A geared stepper motor turns a camera's column through a spur pair, and 60 driving gears are wanted a year. The brass wheel has 78 teeth of module 1, 20 degree pressure angle and a 6 mm face; the motor's shaft stands 49 mm from its axis. That shaft is 6 mm in diameter with a flat 0.5 mm deep over its last 15 mm. It points down and ends 8 mm below the wheel's lower face; the housing's floor lies 12 mm below that face. Overhead, the motor's screw heads leave 2.3 mm above the wheel's upper face. The motor gives up to 1.6 N m either way, and the gear must come off for service. It runs greased in a closed housing.

The centre distance fixes the tooth count: 2 × 49 − 78 = 20 teeth of module 1, a reduction of 3.9.

At the 10 mm pitch radius, 1.6 N m makes 160 N. On 6 mm of shared face with a form factor of 0.32 that is about 83 MPa at the root, which 303 stainless bears. It turns and hobs well, and runs well against brass.

The teeth are 7 mm wide, half a millimetre more than the wheel at each side, so small errors in height don't narrow the contact. They are cut with 0.1 mm of backlash.

A hub of 16 mm diameter and 8 mm length hangs below the teeth, where there is room. An M4 set screw through it presses on the shaft's flat: 1.6 N m at 3 mm asks about 530 N. The 5 mm of wall between bore and outside gives its thread seven turns.

CAD program (build123d, mm):

```python
"""Pan pinion, as it hangs: z = 0 is the lower face of its teeth, 0.5 mm below the wheel's lower face."""

from math import acos, cos, degrees, pi, radians, sin, tan
from build123d import *

SIDES = (-1, 1)  # right, left
X = Vector(1, 0, 0)
PAN_TEETH = (78, 20)


def frame(origin, z, x=None):
    """A place at origin whose z points along z."""
    return Plane(origin=origin, z_dir=z, x_dir=x).location


def polar(r, angle):
    return r * cos(radians(angle)), r * sin(radians(angle))


def section(*corners):
    """Half the section of a round piece, to revolve about z: corners (r, z), or (r, z, chamfer)."""
    points = []
    for k, (r, z, *edge) in enumerate(corners):
        here = Vector(r, 0, z)
        beside = [Vector(c[0], 0, c[1]) for c in (corners[k - 1], corners[(k + 1) % len(corners)])]
        points += [here + (b - here).normalized() * edge[0] for b in beside] if edge else [here]
    return Face(Wire.make_polygon(points))


def drilled_hole(d, depth, point=False):
    """Down from each current location; point: it ends in the drill's cone."""
    add(Solid.revolve(section((0, 0), (d / 2, 0), (d / 2, -depth), (0, -depth - point * 0.3 * d)), 360, Axis.Z), mode=Mode.SUBTRACT)


def gear_outline(module, teeth, backlash):
    """Involute teeth of 20 degrees, the first one centred on +x."""
    pitch = module * teeth / 2
    base, root, tip = pitch * cos(radians(20)), pitch - 1.25 * module, pitch + module
    involute = lambda r: tan(acos(base / r)) - acos(base / r) if r > base else 0
    half = lambda r: degrees((pi * module / 2 - backlash) / (2 * pitch) + involute(pitch) - involute(r))
    radii, edges = (max(root, base), (max(root, base) + tip) / 2, tip), []
    for k in range(teeth):
        a, step = 360 * k / teeth, 360 / teeth
        for way in SIDES:
            edges.append(Edge.make_three_point_arc(*(polar(r, a + way * half(r)) for r in radii)))
            if base > root:
                edges.append(Edge.make_line(polar(root, a + way * half(base)), polar(base, a + way * half(base))))
        edges.append(Edge.make_three_point_arc(polar(tip, a - half(tip)), polar(tip, a), polar(tip, a + half(tip))))
        edges.append(Edge.make_three_point_arc(polar(root, a + half(root)), polar(root, a + step / 2), polar(root, a + step - half(root))))
    face = Face(Wire.combine(edges)[0])
    return face if face.normal_at().Z > 0 else -face


with BuildPart() as pinion:
    extrude(gear_outline(1, PAN_TEETH[1], 0.1), 7)
    revolve(section((0, -8), (8, -8, 0.5), (8, 0), (0, 0)), Axis.Z)
    Hole(3)
    with Locations(frame((8, 0, -4), X)):
        drilled_hole(4, 7)

result = pinion.part
```
